Four fingers of a powered prosthetic hand turn on one common axle at the knuckles. Positions are along the axle, from the wrist's centre line toward the index finger.

- Four fixed lugs with 3 mm bores carry it, at −19 to −15, 0 to 4, 22 to 26 and 45 to 49 mm. An M2 set screw in each lug can hold it.
- Printed nylon fingers swing 72° on it, with 3.2 mm bores on both sides of each lug.
- It goes in from the little finger's side, at −29.8; the bore in the index finger ends at 52, and a 2.2 mm hole runs on from there to the outside, for a punch.
- Worst load: the whole drive on the index fingertip, 720 N at its lug, between finger bearings about 8 mm apart.
- It must come out again for repair. Sweat reaches it. We need twelve a year.

Bending at the index lug decides the material. With 720 N midway between bearings 8 mm apart, the moment is 720 × 8 / 4 = 1,440 N mm. On a 2.95 mm pin that is about 570 MPa. Soft 303 stainless would take a set, so I choose 420 and harden it. It resists sweat less well than 303 and can pit, so it is tempered low, at about 200 °C, and polished. The hard surface suits the swinging fingers.

The pin is plain, and ground to 2.95 mm after hardening, which can bend so thin a pin by more than its play. The 0.05 mm of play lets it slide through four separate lugs in one push, where a press fit would have to be forced through all of them. The set screws then hold it, so it needs no head, groove or thread. For repair they are loosened, and a 1.6 mm punch through the index finger drives it out.

It is 80 mm long, from −28.5 to 51.5. That carries it past the outermost lugs into the fingers on both sides, and it stays below the little finger's surface. A 0.4 mm chamfer at each end finds the next bore.

CAD program (FreeCAD, mm):

```python
"""Knuckle axle. Z runs along it toward the index finger; z = 0 is its end in the little finger, at -28.5 from the wrist's centre line."""

import FreeCAD as App
import Part
from FreeCAD import Vector

PIVOT_D = 3
AXLE_PLAY = 0.05
AXLE_RUN = (-28.5, 51.5)


def spun(profile):
    """The solid of revolution about Z of corners (radius, z)."""
    points = [Vector(r, 0, z) for r, z in profile]
    face = Part.Face(Part.makePolygon(points + points[:1]))
    return face.revolve(Vector(0, 0, 0), Vector(0, 0, 1), 360)


def shaft_profile(d, length):
    return [(0, 0), (d / 2 - 0.4, 0), (d / 2, 0.4), (d / 2, length - 0.4), (d / 2 - 0.4, length), (0, length)]


# Hardened; it slides through the lugs, and their set screws hold it
axle = spun(shaft_profile(PIVOT_D - AXLE_PLAY, AXLE_RUN[1] - AXLE_RUN[0]))

result = axle
Part.show(result)
```
